In each beam of a robot's forked arm, a small servo motor drives a toothed belt, and this part holds the motor and lets the fitter tighten the belt. Measured from the motor's shaft, the beam has a window from 23 mm below to 21 mm above, long enough for the motor to slide in. Two M4 threads are at (±14, -33). The recess round them runs from 44 mm below to 21 mm above. The motor weighs 0.7 kg and comes from behind, with a 40 mm square flange, a 30 mm pilot 2.5 mm high, and M4 clearance holes on the diagonals of a 46 mm circle. Allow 100 N of belt pull, lengthwise, and ±2 mm of adjustment. Two per robot make 600 a year.

The window leaves metal for screws on one side of the motor only, so the plate hangs from two screws below it. Steel 4 mm thick is stiff enough for this and holds M4 threads for the motor. It is laser cut, tapped, tumbled and zinc plated.

Two slots, 4.5 mm wide and with 4 mm of travel, run along the belt's pull. The fitter lays the belt on slack, draws the plate back and tightens the screws. The pull acts 33 mm above them and turns the plate with 100 x 33 / 28 = 118 N on each screw. Square to that, each takes half the pull, 50 N, which makes 128 N together. An M4 clamped at 3 kN holds about 450 N by friction.

The bore is 30.3 mm for the motor's pilot, and two threads on one diagonal take its screws. The plate is 50 x 62 mm and ends 1 mm short of the recess's upper edge.

The model, in CadQuery:

```python
"""Motor plate."""

import cadquery as cq

CLEAR = {3: 3.4, 4: 4.5, 5: 5.5, 6: 6.6, 8: 9, 10: 11, 12: 14, 16: 18}  # ISO 273 medium, but 0.5 wider for M12 and M16

WRIST_MOTOR_PILOT, WRIST_MOTOR_CIRCLE, WRIST_MOTOR_SCREW = 30, 46, 4
MOTOR_PLATE, MOTOR_PLATE_CORNER, MOTOR_PLATE_THICK = [(-25, -42), (25, -42), (25, 20), (-25, 20)], 3, 4
SLOT_SPOTS, SLOT_PLAY = [(-14, -33), (14, -33)], 4

result = (
    cq.Workplane("XY")
    .polyline(MOTOR_PLATE)
    .close()
    .extrude(MOTOR_PLATE_THICK)
    .edges("|Z")
    .fillet(MOTOR_PLATE_CORNER)
    .faces(">Z")
    .workplane(origin=(0, 0, 0))
    .tag("top")
    .hole(WRIST_MOTOR_PILOT + 0.3)
    .workplaneFromTagged("top")
    .pushPoints(SLOT_SPOTS)
    .slot2D(SLOT_PLAY + CLEAR[4], CLEAR[4])  # sets the belt's tension
    .cutThruAll()
    .workplaneFromTagged("top")
    .polarArray(WRIST_MOTOR_CIRCLE / 2, -45, 360, 2)
    .hole(WRIST_MOTOR_SCREW)  # A tapped hole is drawn at its major diameter
)
```
